- A long side member of a small lander's four-cornered frame, used at the top and at the bottom.
- Datum: axis of the first corner post, x = 0; the second post is at x = 570 mm. Both posts are 18 mm thick and upright.
- At each corner it meets another 20 mm round member at the same height: at 80 degrees at x = 0 and at 100 degrees at x = 570.
- Upper rails carry a leg hinge 26 mm from each corner. In a landing where the feet slide, each hinge puts in up to 220 N·m about the rail's axis: 180 about its pin, where a crush pad yields, and some 40 from the foot's load of 1.1 kN, as the pin lies 40 mm outside the rail's axis. The post takes part of it.
- Six of the rails also carry two release seats, at x = 93 and 279.
- Outside pressure rises from vacuum to 92 bar, at 460 °C.
- 12 a year.

Torsion from the leg hinges decides the wall. A tube of 20 × 4 mm that took the full 220 N·m alone would see 220,000 × 10 / 13,670 = 161 MPa in shear; with a 1.5 mm wall it would be 293 MPa.

The rail is made of Ti-6Al-2Sn-4Zr-2Mo, which yields near 550 MPa at 460 °C. 161 MPa in shear equals about 279 MPa in tension, so alone the rail is loaded to about half its yield. Titanium grade 2 yields near 140 at that heat, and would be loaded to twice its yield. The post's share wouldn't save it: with all eight legs crushing, the frame still reaches 470 MPa. In the stronger alloy that leaves 80 MPa, too little for the 1.5 mm wall with its 1.8 times higher shear, so the wall stays at 4 mm.

The frame is only as good as its weakest member. The designers of the other rails, the corner posts, the braces and the leg hinges are therefore asked for the same alloy, at unchanged sizes. The welds between them take filler of that alloy too, and the frame is stress-relieved after welding.

This alloy is sold as bar rather than as tube, so a 20 mm round bar is sawn and gun-drilled to 12 mm, then both ends are milled. A round notch seats each end against its 18 mm post. The inner half is mitred at 40 and 50 degrees, half of each corner's angle, to meet the next member. The outer half ends square at the post's axis.

A 3 mm vent on the inner side, 60 mm from the first corner, lets the pressure equalise.

The model, in OpenSCAD:

```openscad
// Long rail, in Ti-6Al-2Sn-4Zr-2Mo.

$fn = 96;

VENT_D = 3;
LONG_SIDE = 570;
TAPER = 10;
RAIL_D = 20;
POST_D = 18;
FRAME_T = 4;
VENT_AT = 60;

module ring(outer, inner) {
    difference() {
        circle(d = outer);
        circle(d = inner);
    }
}

module rail_outline(length, first, second) {
    slant = [for (a = [first, second]) RAIL_D / tan(a / 2)];
    polygon([
        [0, 0], [0, -RAIL_D], [length, -RAIL_D], [length, 0],
        [length - slant[1], RAIL_D], [slant[0], RAIL_D]
    ]);
}

module vent(d) {
    translate([VENT_AT, d / 2, 0])
        rotate([90, 0, 0])
            cylinder(d = VENT_D, h = 4 * FRAME_T, center = true);
}

// Notched for the post at each end and mitred against its neighbour.
module rail(length, first, second) {
    difference() {
        intersection() {
            rotate([90, 0, 90])
                linear_extrude(height = length)
                    ring(RAIL_D, RAIL_D - 2 * FRAME_T);
            linear_extrude(height = 2 * RAIL_D, center = true)
                rail_outline(length, first, second);
        }
        for (x = [0, length])
            translate([x, 0, 0])
                cylinder(d = POST_D, h = 2 * RAIL_D, center = true);
        vent(RAIL_D);
    }
}

rail(LONG_SIDE, 90 - TAPER, 90 + TAPER);
```
